The lid of a driverless truck's body, about 816 mm wide, carries an emergency stop button at each side, and people will strike those hard. Take x forward and z up from the steering axis on the floor. The lid's lower edge lies in a seam that passes through x = 46, z = 1,288 mm and falls forward at 12°; the upper cover, whose outline it carries on, ends 1 mm below. The lift mast's fixed uprights stand behind the lid, with their front at x = −95 mm. A fixed steel column, 190 mm wide with its front corners rounded to 7 mm, rises through it from x = −62 to −4 mm, and the lid must come off without dismantling that column. A console on the column's front ends 2 mm above the lid and is unscrewed first. Two brackets with M6 nuts, tilted like the seam, meet its underside at x = −58, z = 1,338 mm, 345 mm either side of centre. The buttons need 22 mm panel holes and seats for 56 mm discs. Dry indoor use; 400 lids a year.

The column decides the shape. A closed hole would trap the lid, so I cut a slot that is open at the rear, and the lid lifts and slides off forward. The slot leaves 2 mm at each side of the column and at least 1.5 mm in front.

I thermoform it from 4.5 mm ABS sheet, since one single-sided tool suits 400 a year. The formed surface is about 1.4 times its plan, so the sheet thins to about the 3 mm drawn, on average. It draws upward: the front and flanks of the rim lean in by about 7°, and the plateau's edges slope.

The lid has two levels. A flat rim at 30 mm, about 70 mm wide along each flank, seats the 56 mm discs near the edge, where a hand finds them from either side. The middle rises to 62 mm, and that step stiffens the sheet.

The fixing screws go through the same rims, 42 mm behind the buttons, so a blow passes into the brackets over a short span. The buttons lie ahead of the brackets, so a blow also tips the lid forward, until its edge lands on the upper cover 1 mm below. Two further 10 mm holes in the shoulders take plugs.

The model, in build123d:

```python
"""Top cover, drawn level. The origin lies on the seam, at x = 46, z = 1,288 mm from the steering axis on the floor; x runs forward down the seam, and z stands square to it."""

import functools
import math
from build123d import *

MAST_X = -150
CHANNEL_D = 110
MAST_FRONT = MAST_X + CHANNEL_D / 2
BODY_Y = 408
COVER_T = 3
COVER_DRAFT = 2
COVER_BOW = 4500
SEAM_X, SEAM_Z, SEAM_SLOPE = 17, 1153, 12  # the seams fall toward the front
COLLAR_H = 137
COLLAR_CROWN = 125
SHOULDER_STEP = 7
SHOULDER_CORNER = 115
LID_RIM, LID_H, LID_PLATEAU_Y = 30, 62, 240
STOP_AT, LID_SCREW_AT, LID_PLUG_AT, LID_PLUG_D = (-70, 364), (-112, 345), (-112, 292), 10  # on the top cover's rim and shoulder
PANEL_HOLE = 22.3
COLUMN_FRONT = -4
COLUMN_Y = 95
CLEAR = {3: 3.4, 4: 4.5, 5: 5.5, 6: 6.6, 8: 9, 10: 11, 12: 13.5, 14: 15.5, 16: 17.5}  # ISO 273
CUT = Mode.SUBTRACT
DOWN = (0, 0, -1)


def sin(angle):
    return math.sin(math.radians(angle))


def cos(angle):
    return math.cos(math.radians(angle))


def tan(angle):
    return math.tan(math.radians(angle))


def about_x(half):
    """Corners, followed by their mirror images in the x axis."""
    return [*half, *[(c[0], -c[1], *c[2:]) for c in reversed(half)]]


def about_y(half):
    return [*half, *[(-c[0], *c[1:]) for c in reversed(half)]]


def outline(corners):
    """A sketch through corners (x, y) or (x, y, radius)."""
    with BuildSketch() as shape:
        Polygon(*[c[:2] for c in corners], align=None)
        for corner in corners:
            if len(corner) > 2:
                fillet(shape.vertices().sort_by_distance((*corner[:2], 0))[0], corner[2])
    return shape.sketch


def boss(diameter, start, end, points=((0, 0),), plane=Plane.XY, mode=Mode.ADD):
    with BuildSketch(plane.offset(start)) as base:
        with Locations(*points):
            Circle(diameter / 2)
    extrude(base.sketch, amount=end - start, mode=mode)


def bore(diameter, start, end, points=((0, 0),), plane=Plane.XY):
    boss(diameter, start, end, points, plane, CUT)


def facing(origin, normal, x_dir):
    return Plane(origin=origin, x_dir=x_dir, z_dir=normal)


COLLAR_PLANE = facing((SEAM_X, 0, SEAM_Z), (cos(SEAM_SLOPE), 0, -sin(SEAM_SLOPE)), (0, 1, 0))
LID_PLANE = facing(COLLAR_PLANE.from_local_coords((0, COLLAR_H + 1, 0)), COLLAR_PLANE.y_dir, COLLAR_PLANE.z_dir)


def hood_section(crown, corner, rear, inset=0, half=BODY_Y, rear_corner=0):
    """The body in plan, with y forward: drafted flanks, round corners and a bowed front."""
    with BuildSketch() as section:
        Polygon(*about_y([(half - inset - y * tan(COVER_DRAFT), y) for y in (rear, crown + 10)]), align=None)
        with Locations((0, crown - COVER_BOW)):
            Circle(COVER_BOW - inset, mode=Mode.INTERSECT)
        fillet(section.vertices().sort_by(Axis.Y)[-2:], corner - inset)
        if rear_corner:
            fillet(section.vertices().sort_by(Axis.Y)[:2], rear_corner - inset)
    return section.sketch


def collar_depth(x, up):
    """Where the upright line at x crosses the upper cover, so far above its lower seam."""
    return (x - SEAM_X - up * sin(SEAM_SLOPE)) / cos(SEAM_SLOPE)


def lid_body(inset=0, past=0):
    crown, rear = COLLAR_CROWN - SHOULDER_STEP - COLLAR_H * tan(SEAM_SLOPE), collar_depth(MAST_FRONT + 1, COLLAR_H)

    def section(z, front, flank, back, corner):
        return (facing((0, 0, z), (0, 0, 1), (0, -1, 0)) * hood_section(crown - front, corner, rear + back + inset, inset, BODY_Y - flank, 14 if corner > 100 else 35)).face()

    with BuildPart() as body:
        loft([section(z, z / 8, z / 8, z / 16, SHOULDER_CORNER - z / 8) for z in (-past, LID_RIM - inset)], ruled=True)
        fillet(body.edges().group_by(Axis.Z)[-1], 7 - inset)
        plateau = BODY_Y - LID_PLATEAU_Y
        rows = [(LID_RIM, 12, 82, 9.5 - 0.15 * inset, 70), (LID_H - 8, 33, plateau - 26, 12 - 0.16 * inset, 57), (LID_H - 4, 38, plateau - 16, 13.8 - 0.34 * inset, 54),
                (LID_H - 1, 43, plateau - 5, 17.2 - 0.58 * inset, 51), (LID_H, 49, plateau + 4, 22 - 0.9 * inset, 48)]
        loft([section(z - inset, front - inset / 2, flank - inset * 0.8, back, corner) for z, front, flank, back, corner in rows], ruled=True)
    return body.part


LID_SLOT_END = (COLUMN_FRONT + 1.5 - LID_PLANE.origin.X - (LID_H - COVER_T) * sin(SEAM_SLOPE)) / cos(SEAM_SLOPE)
LID_SLOT = about_x([(-165, -COLUMN_Y - 2), (LID_SLOT_END, -COLUMN_Y - 2, 7)])


@functools.cache
def lid_plug_seats():
    shoulder = lid_body()
    hits = [shoulder.find_intersection_points(Axis((*at, 2 * LID_H), DOWN))[0] for at in about_x([LID_PLUG_AT])]
    return [Plane(origin=point, z_dir=normal) for point, normal in hits]


seats = lid_plug_seats()
with BuildPart() as cover:
    add(lid_body())
    add(lid_body(COVER_T, 5), mode=CUT)
    extrude(outline(LID_SLOT), amount=LID_H + 1, mode=CUT)
    bore(PANEL_HOLE, LID_RIM - 5, LID_RIM + 1, about_x([STOP_AT]))
    bore(CLEAR[6], LID_RIM - 5, LID_RIM + 1, about_x([LID_SCREW_AT]))
    for seat in seats:
        bore(LID_PLUG_D, -6, 1, plane=seat)

result = cover.part
```
